- The end of a sprung pusher that holds a 300 mm silicon wafer on a robot's fork. It alone touches the wafer there, on the rim, and must neither scratch it nor shed particles.
- Datum: the fork's upper face. The wafer's edge lies 0.45 to 1.225 mm above it.
- The pusher's steel rod is 3 mm thick, with its axis 2.5 mm above the face. Its last 7 mm are threaded M3. The rod's end lies 5 mm behind the wafer's rim when it grips.
- Push: 2.6 N along the rod.
- To let go, the rod draws back 7 mm from the grip. Behind the rim the forks have a slot 14 mm wide, which ends 22.3 mm from the rim in a full radius. Behind that, the rod's channel is only 5 mm wide.
- The next wafer's underside is 10.45 mm above the face.
- It must come off forward, so that a fork can be drawn out.
- Wiped with isopropanol. 1,000 a year.

The bare rod would be too thin to push with: its underside is 1 mm above the fork, so it would meet only the top 0.2 mm of the wafer's edge. A tip 6 mm across reaches from 0.5 mm below the fork's face to 5.5 mm above it. The whole edge then bears on it, and the next wafer is still 5 mm away.

The front is flat and square to the rod. A sloping or rounded face would turn part of the 2.6 N into a side force and bend the long rod.

PEEK is softer than silicon, wears slowly and stands isopropanol. The tip is round, so it is turned from rod, then drilled and tapped.

It is 11 mm long. The M3 thread is 7 mm deep and takes 6 mm of the rod, and the drilled hole leaves 3 mm of solid plastic behind the wafer. Nothing stops the tip at 6 mm, so it is screwed on until just 1 mm of the rod's thread still shows, and a low-outgassing thread locker holds it there. Drawn back, the tip still ends over 3 mm short of the slot's rounded end, so it never meets the narrow channel. It unscrews forward, which lets the fork slide out under the rod.

CAD program (FreeCAD, mm):

```python
"""Pusher tip. The origin is its threaded rear end, on the rod's axis, 2.5 mm above the fork's face; z points forward, to the wafer."""

import FreeCAD as App
import Part
from FreeCAD import Vector

ROD_D = 3
TIP_D = 6
TIP_L = 11
TIP_THREAD = 7
PITCH = {1.6: 0.35, 2: 0.4, 2.5: 0.45, 3: 0.5, 4: 0.7, 5: 0.8, 6: 1, 8: 1.25}

tip = Part.makeCylinder(TIP_D / 2, TIP_L)  # its flat face meets the wafer's rim squarely, so that nothing bends the rod aside
tip = tip.cut(Part.makeCylinder(ROD_D / 2, TIP_THREAD))
tip = tip.cut(Part.makeCylinder((ROD_D - PITCH[ROD_D]) / 2, TIP_THREAD + 2 * PITCH[ROD_D]))

result = tip.removeSplitter()
Part.show(result)
```
